Inside a dry underwater robot, a small stepper motor with a lead screw moves a sliding weight. The motor hangs below a flat tray and needs a support. The datum is the screw's axis and the motor's mounting face.

- The tray's underside is 22 above the axis. It is 3 thick, with two countersunk M3x8 screws from above, 5 either side of the axis and 3 ahead of the motor face.
- The motor is 28 square, with a pilot 22 across and 2 high, and four M2.5 threads on a 23 square.
- At the end of travel, two M3 screw heads, 5.5 across and 8 either side of the axis, come within 4.5 of the motor face.
- The flange under those heads, 22 across, stops 7.5 from that face, and the weight itself 11.
- Thrust along the screw is 30 N, 60 at peak.
- 20 a year.

A flat plate standing on edge does the whole job, so it is laser-cut from 6 mm 6061, then drilled, tapped and anodised. There is nothing to bend or weld.

It is 30 mm wide and reaches 15 mm below the axis, just covering the 28 mm motor. The top edge is tapped for the two tray screws. Six millimetres leaves 1.5 mm of metal on each side of an M3 thread. It also gives the joint its footing: at peak thrust, 60 × 22 / 3 = 440 N, or 220 N for each screw.

The pilot hole is 22.3 mm and goes right through. That centres the motor and also makes room for the two moving screw heads, which enter it by 1.5 mm at the end of travel. They pass its edge with 0.4 mm to spare.

Four 2.9 mm holes take the motor's screws.

CAD program (CadQuery, mm):

```python
"""Stepper bracket."""

import cadquery as cq

TRAY_TOP = -2
TRAY = 3
TRAY_BOTTOM = TRAY_TOP - TRAY
TRIM_Z = -27
TRIM_PLATE = 6
TRIM_FEET = (-5, 5)
STEPPER_SQUARE = 23
STEPPER_PILOT = 22
CLEAR = {2.5: 2.9, 3: 3.4, 4: 4.5}  # clearance holes


def trim_bracket():
    top = TRAY_BOTTOM - TRIM_Z
    bracket = (
        cq.Workplane("XY")
        .polyline([(-15, top), (-15, -15), (15, -15), (15, top)])
        .close()
        .extrude(TRIM_PLATE)
        .edges("|Z and <Y")
        .fillet(3)
    )
    feet = (
        cq.Workplane("XZ", origin=(0, top, TRIM_PLATE / 2))
        .pushPoints([(y, 0) for y in TRIM_FEET])
        .circle(3 / 2)
        .extrude(6)
    )
    return bracket.cut(feet)


plate = trim_bracket()
result = (
    plate.faces(">Z")
    .workplane(origin=(0, 0, 0))
    .hole(STEPPER_PILOT + 0.3)
    .faces(">Z")
    .workplane(origin=(0, 0, 0))
    .rect(STEPPER_SQUARE, STEPPER_SQUARE, forConstruction=True)
    .vertices()
    .hole(CLEAR[2.5])
)
```
